- One half of a snake robot's tail, split at z = 0. It ends the skin and anchors the supply lead. 2 a year.
- Datum: last hinge axis z, x aft. Body radius 28 mm.
- Hinge side: a ball of 28 mm radius turns ±90° at the origin. Beside it are 2 mm teeth at z = 0, 5, 10, 15, and an actuator's flank 14.25 mm from the spine.
- A bracket 22 mm wide ends at x = 34.75; its M2.5 screws enter 3 mm at y ±6, z = 8.
- A lid 28 mm wide sits at z = 18 as far as x = 43, with M2 screws at x = 39, y ±9.5.
- Lead: 6 mm, on the spine. A 9 mm hexagonal sleeve on it spans x 45 to 50.5; a rubber guard of 8 mm starts at x = 52, with a 10 mm collar at 54 to 56. Its cores come down from the lid near x = 38.
- Other half: M2 threads at x = 38.5, y ±18, and x = 54.5, y ±8.5.
- Pull on the lead: 100 N aft.

The pull sets the core of the shape. The sleeve lies in a hexagonal seat that also stops twist, and bears on a shoulder at x = 50.5. Both halves together offer about 38 mm², so 100 N gives 2.6 MPa. Behind it a 7.5 mm bore squeezes the rubber guard onto the lead, and a groove holds its collar.

A solid bulkhead behind the bracket has heat-set inserts for its two screws, and the top has two more for the lid. An open duct 6 mm wide leads the cores down, so they can be laid in with their plugs on.

At the front, 3 mm slots let the 2 mm teeth pass. The shell's own teeth start at x = 15, which clears the flank by 0.75 mm. The rear rounds off to a blunt end at x = 60, so it slides off a rung.

Four sunk screws close the halves. The shell is ABS, printed on its parting face, with the layers running along the teeth.

CAD program (FreeCAD, mm):

```python
"""Upper tail shell."""

import math

import FreeCAD as App
import Part
from FreeCAD import Vector

LINK = 70
BODY_R = 28
WALL = 2
GAP = 0.5  # between shells that pass each other
FIT = 0.2  # between a shell and what it lies on
LEAD_IN = 0.3
FAR = 200  # length of a cut that goes through everything
M2, M25 = 2, 2.5
CLEAR = {M2: 2.4, M25: 2.9}
M2_SINK = 4.6
INSERT_HOLE_L = 5
INSERT_WALL = 0.5  # the size of the hole; the knurl, 0.4 larger across, is melted into its wall and is left off
SERVO_L = 46.5
SERVO_NOSE = 11.25
SERVO_TAIL = SERVO_L - SERVO_NOSE
END_HOLES = (16, 12)  # between the bracket's screws, along z and along y
SERVO_END = LINK - SERVO_TAIL  # where the bracket ends
SLOT, TOOTH = 3, 2
COMB_PITCH = SLOT + TOOTH
ROOT_R = 1
SHORT_SLOTS = (28.5, 28.5, 27.5, 25)  # roots from the hinge axis, from the middle slot outward
TIPS_AT, TIPS_R, TIPS_RAMP = 15, 26, 5  # the short teeth
TIP_TAPER = 0.5
TIP_TAPER_L = 2.5
EAR_R = 14
EAR_UNDER = 18
TAIL_L, TAIL_TAPER = 60, 30
TAIL_EAR_END = 43
TAIL_DUCT_W, TAIL_DUCT = 6, ((45, 3.5), (42, 5), (40.5, 9), (40, EAR_UNDER))  # from the lead to the lid
TAIL_EAR_SCREW = (39, 9.5)
TAIL_SCREW, CLAMP_SCREW = (38.5, 18, 13), (54.5, 8.5, 8)  # the last is the height of the head's seat
LEAD_D = 6
FERRULE, FERRULE_AF = (45, 50.5), 9  # crimped on the lead's sheath and its aramid braid
RELIEF_FROM = 52
CLAMP_BORE = 7.5  # squeezes the relief's wall by a quarter onto the lead
RELIEF_COLLAR_D, RELIEF_COLLAR = 10, (54, 56)
SIDES = (1, -1)


def prism(points, along):
    """A closed outline, extruded."""
    return Part.Face(Part.makePolygon([*points, points[0]])).extrude(along)


def barrel(radius, start, end):
    """A cylinder on the spine."""
    # drawn from its aft end, which puts the seam below the parting plane
    return Part.makeCylinder(radius, end - start, Vector(end, 0, 0), Vector(-1, 0, 0))


def both_sides(half):
    """An outline from its points on one side of the spine."""
    return [*half, *((x, -y) for x, y in reversed(half))]


def cut_insert_holes(shape, places, into, thread_d):
    radius = thread_d / 2 + INSERT_WALL
    sink = radius + LEAD_IN
    for at in places:
        hole = Part.makeCylinder(radius, INSERT_HOLE_L, at, into)
        shape = shape.cut(hole.fuse(Part.makeCone(sink, 0, sink, at, into)))
    return shape


def pair(x, y, z):
    return [Vector(x, side * y, z) for side in SIDES]


WEB_INSERTS = pair(SERVO_END, END_HOLES[1] / 2, END_HOLES[0] / 2)
EAR_INSERTS = pair(*TAIL_EAR_SCREW, EAR_UNDER)
TIPS = [(TIPS_AT, 0), (TIPS_AT, TIPS_R), (TIPS_AT + TIPS_RAMP, BODY_R)]


def cut_short_comb(shape):
    """The socket for the knuckle ahead, the flared slots for its teeth, and the mitred corners."""
    shape = shape.cut(Part.makeSphere(BODY_R + GAP))
    mouth = SLOT / 2 + TIP_TAPER
    for k, root in enumerate(SHORT_SLOTS):
        outline = both_sides([(0, mouth), (TIPS_AT, mouth), (TIPS_AT + TIP_TAPER_L, SLOT / 2), (root, SLOT / 2)])
        slot = prism([Vector(x, -FAR, k * COMB_PITCH + z) for x, z in outline], Vector(0, 2 * FAR, 0))
        corners = [e for e in slot.Edges if e.Length > FAR and e.CenterOfMass.x > root - 0.01]
        shape = shape.cut(slot.makeFillet(ROOT_R, corners))
    outer = len(SHORT_SLOTS) - 1
    mitre = both_sides([(0, FAR), (GAP + FAR, FAR), (GAP + WALL, WALL)])
    return shape.cut(prism([Vector(x, y, outer * COMB_PITCH) for x, y in mitre], Vector(0, 0, BODY_R)))


def tail_outline(front):
    """Half the tail's section, from the points ahead of the taper round the blunt tip."""
    points = [(TAIL_L, 0), *front, (TAIL_TAPER, BODY_R)]
    sides = Part.makePolygon([Vector(x, y, 0) for x, y in points])
    ellipse = Part.Ellipse(Vector(TAIL_TAPER, 0, 0), TAIL_L - TAIL_TAPER, BODY_R)
    tip = Part.ArcOfEllipse(ellipse, 0, math.pi / 2).toShape()
    return Part.Face(Part.Wire([*sides.Edges, tip]))


shell = tail_outline(TIPS).revolve(Vector(0, 0, 0), Vector(1, 0, 0), 180)

# room for the servo's bracket and the ears
ear = EAR_R + FIT
shell = shell.cut(Part.makeBox(SERVO_END, 2 * ear, FAR, Vector(0, -ear, 0)))
shell = shell.cut(Part.makeBox(TAIL_EAR_END + FIT, 2 * ear, FAR, Vector(0, -ear, EAR_UNDER)))
shell = cut_short_comb(shell)

# the lead's duct, ferrule and strain relief
duct = both_sides([*TAIL_DUCT, (SERVO_END, EAR_UNDER)])
shell = shell.cut(prism([Vector(x, -TAIL_DUCT_W / 2, z) for x, z in duct], Vector(0, TAIL_DUCT_W, 0)))
corner_r = (FERRULE_AF / 2 + FIT) / math.cos(math.pi / 6)
hexagon = [
    Vector(FERRULE[0] - FIT, corner_r * math.cos(i * math.pi / 3), corner_r * math.sin(i * math.pi / 3))
    for i in range(6)
]
shell = shell.cut(prism(hexagon, Vector(FERRULE[1] - FERRULE[0] + FIT, 0, 0)))
shell = shell.cut(barrel(LEAD_D / 2 + FIT, FERRULE[1], FAR))
shell = shell.cut(barrel(CLAMP_BORE / 2, RELIEF_FROM, FAR))
shell = shell.cut(barrel(RELIEF_COLLAR_D / 2 + FIT, RELIEF_COLLAR[0], RELIEF_COLLAR[1] + FIT))

shell = cut_insert_holes(shell, WEB_INSERTS, Vector(1, 0, 0), M25)
shell = cut_insert_holes(shell, EAR_INSERTS, Vector(0, 0, -1), M2)

# clearance and a sunk seat for M2 screws whose heads bear at the places
for at in pair(*TAIL_SCREW) + pair(*CLAMP_SCREW):
    shell = shell.cut(Part.makeCylinder(CLEAR[M2] / 2, BODY_R, at, Vector(0, 0, -1)))
for at in pair(*TAIL_SCREW):
    shell = shell.cut(Part.makeCylinder(M2_SINK / 2, BODY_R, at))
for at in pair(*CLAMP_SCREW):  # these seats run out aft, where their rims would be too thin to print
    r = M2_SINK / 2
    left, right = at + Vector(0, r, 0), at - Vector(0, r, 0)
    aft = Vector(BODY_R, 0, 0)
    rim = Part.Arc(left, at - Vector(r, 0, 0), right).toShape()
    sides = Part.makePolygon([right, right + aft, left + aft, left])
    shell = shell.cut(Part.Face(Part.Wire([rim, *sides.Edges])).extrude(Vector(0, 0, BODY_R)))

result = shell.removeSplitter()
Part.show(result)
```
